The camera gimbal of a drone floats on soft silicone dampers. If they tear, six pins must keep the gimbal on the aircraft, without touching it in normal flight.

- Datum: the top of the fixed ring on which the pin stands.
- The gimbal's plate is 2 mm thick, with its underside 20 mm above the datum. Each pin passes through a 9 mm hole in it.
- The plate may move 1 mm sideways and 2 mm upward on its dampers.
- An M3 x 35 cap screw goes down through the pin and the 2 mm ring into a threaded post. It also clamps the ring.
- Worst load: 60 N upward on one pin.
- Outdoors, dry. The pins should be easy to see at the pre-flight check.
- 72 a year.

The pin is a headed sleeve on the ring's own screw, so it needs no fastening of its own. I turn it from 6061 bar and anodise it red, which makes a missing one easy to notice.

The shank is 6 mm thick. In the 9 mm hole that leaves 1.5 mm all round, more than the plate's 1 mm of sideways movement. The head starts 25 mm above the ring, 3 mm over the plate, so the dampers can also stretch by their 2 mm.

The head is 12 mm across. Even with the shank pushed against one side of the hole, it is too large to pass. It is 2 mm thick; 60 N over its root, 38 mm² in shear, is under 2 MPa.

A 3.2 mm bore passes the screw. With a total length of 27 mm and the 2 mm ring, 6 mm of thread remain for the post.

CAD program (build123d, mm):

```python
"""Catch pin. A steel screw through it clamps the ring to its post; its head would catch the gimbal if a damper tore."""

from build123d import *

PLATE = 2
DAMPER_H = 20
CATCH_D = 6
CATCH_HEAD = 2
CATCH_L = DAMPER_H + PLATE + 3


def spin(profile, mode=Mode.ADD):
    """A profile of (radius, z), revolved about Z."""
    with BuildSketch(Plane.XZ) as section:
        Polygon(*profile, align=None)
    revolve(section.sketch, Axis.Z, mode=mode)


top = CATCH_L + CATCH_HEAD
with BuildPart() as pin:
    spin([(1.6, 0), (CATCH_D / 2, 0), (CATCH_D / 2, CATCH_L), (6, CATCH_L), (6, top - 0.4), (5.6, top), (1.6, top)])

result = pin.part
```
